This is the rear length of a hollow drive shaft inside a robot's forearm. It carries 18 N m at peak, at 2,200 rpm, in both directions. Positions are in mm along its axis, from the elbow's datum.
- 156.5 to 178: a gear wheel's hub, bore 24.96, keyway for an 8 × 5 × 20 key
- 178 to 183: a loose spacer
- 183 to 190: a ball bearing, bore 25
- 191 to 338: it passes through a Ø32 hollow shaft that turns at another speed
- 416 to 423: a lip seal for a Ø30 shaft, lip Ø29.3 when free, slid on from the wheel's end
- From 435: the front length of the shaft, Ø30 outside. Its socket is Ø26 for 12 mm, then a hexagon 22 across flats, to 471. The joint is permanent.

A Ø14 shaft turns inside it all the way. Grease on the wheel's side of the seal, dry beyond. 1,000 a year.

The neighbours set the diameters, not strength. The hexagon, taken as a Ø22 tube with a 15 mm bore, sees only about 11 MPa at 18 N m. The spindle is turned from 42CrMo4 bar, drilled Ø15 to clear the inner shaft by 0.5 mm a side, and ground where it fits or seals.

At the rear, Ø25 takes wheel, spacer and bearing in a row. A circlip groove just behind the hub backs up its shrink fit.

The waist is Ø28, below the seal's free lip of 29.3, so the seal slides over it untouched. From 311 to 315 a cone rises to the Ø30 track and opens the lip gently. Inside the Ø32 shaft this leaves 2 mm of air a side, and 1 mm at the track.

For the joint, a ground round of Ø26.06 centres and grips in the Ø26 socket. Ahead of it the hexagon, 0.03 mm oversize, carries the torque without play.

CAD program (OpenSCAD, mm):

```openscad
// Bend spindle.

$fn = 96;

SLIP = 0.02;
RING_FIT = 0.01;
PRESS = 0.03;
HEAVY_PRESS = 0.06;
KEY = [8, 3.1, 20];  // DIN 6885: wide, sunk, long; the hollow 25 takes the low key of its part 3
CIRCLIP = [23.9, 1.3];  // DIN 471: groove, groove's width

lead = 0.4;  // lead-in chamfer
shaft = 25;
bore = 15;

SPINDLE_SEAL = 30;
SPINDLE_BEARING_X = 183;
SPINDLE_SPACER = 5;
BEND_HUB = [156.5, SPINDLE_BEARING_X - SPINDLE_SPACER];
BEND_KEY_X = (BEND_HUB[0] + BEND_HUB[1]) / 2;
BEND_JOINT_X = 435;
BEND_HEXAGON = 22;
SPINDLE_WAIST = 28;
SPINDLE_TRACK_X = 315;  // from here the bend spindle is ground for its seal
SEAL_LEAD_IN = 4;
JOINT_LAND = 10;  // a ground round centres and holds each joint, behind its tight hexagon
BEND_LAND = 26;
BEND_HEXAGON_X = BEND_JOINT_X + JOINT_LAND;
CLIP_PLAY = 0.1;

spindle_start = BEND_HUB[0] - 4.5;
spindle_end = BEND_HEXAGON_X + 25;

// A round piece along Z, from its (r, z) section.
module spindle_body() {
    hub_r = (shaft - SLIP) / 2;
    bearing_r = (shaft + RING_FIT) / 2;
    waist_r = SPINDLE_WAIST / 2;
    seal_r = SPINDLE_SEAL / 2;
    land_r = (BEND_LAND + HEAVY_PRESS) / 2;
    land_lead = 0.1;
    hexagon_r = 25.2 / 2;
    tip_r = (BEND_HEXAGON - 0.2) / 2;

    rotate_extrude()
        polygon([
            [bore / 2, spindle_start],
            [hub_r - lead, spindle_start],
            [hub_r, spindle_start + lead],
            [hub_r, SPINDLE_BEARING_X],
            [bearing_r, SPINDLE_BEARING_X],
            [bearing_r, SPINDLE_BEARING_X + 7],
            [waist_r - lead, SPINDLE_BEARING_X + 7],
            [waist_r, SPINDLE_BEARING_X + 7 + lead],
            [waist_r, SPINDLE_TRACK_X - SEAL_LEAD_IN],
            [seal_r, SPINDLE_TRACK_X],
            [seal_r, BEND_JOINT_X - lead],
            [seal_r - lead, BEND_JOINT_X],
            [land_r, BEND_JOINT_X],
            [land_r, BEND_HEXAGON_X - land_lead],
            [land_r - land_lead, BEND_HEXAGON_X],
            [hexagon_r, BEND_HEXAGON_X],
            [hexagon_r, BEND_HEXAGON_X + 22 - lead],
            [hexagon_r - lead, BEND_HEXAGON_X + 22],
            [tip_r, BEND_HEXAGON_X + 22],
            [tip_r, spindle_end - lead],
            [tip_r - lead, spindle_end],
            [bore / 2, spindle_end]
        ]);
}

// The slot for a shaft's parallel key, on +X.
module keyseat(middle) {
    wide = KEY[0];
    sunk = KEY[1];
    long = KEY[2] + 0.1;
    translate([shaft / 2 - sunk, 0, middle])
        rotate([90, 0, 90])
            linear_extrude(sunk + 1)
                hull()
                    for (side = [-1, 1])
                        translate([0, side * (long - wide) / 2])
                            circle(d = wide);
}

// A pressed hexagon joint with flats on +-X, milled on a shaft's end.
module hexagon(across, z0, z1) {
    translate([0, 0, z0])
        linear_extrude(z1 - z0)
            difference() {
                circle(r = across);
                rotate(30)
                    circle(r = across / 2 / cos(30), $fn = 6);
            }
}

// A circlip's groove; the ring's thrust face is at z and it lies below.
module groove(z) {
    d = CIRCLIP[0];
    wide = CIRCLIP[1];
    rotate_extrude()
        translate([d / 2, z - wide])
            square([(shaft + 2 - d) / 2, wide]);
}

difference() {
    spindle_body();
    groove(BEND_HUB[0] - CLIP_PLAY);
    keyseat(BEND_KEY_X);
    hexagon(BEND_HEXAGON + PRESS, BEND_HEXAGON_X + 1, spindle_end);
}
```
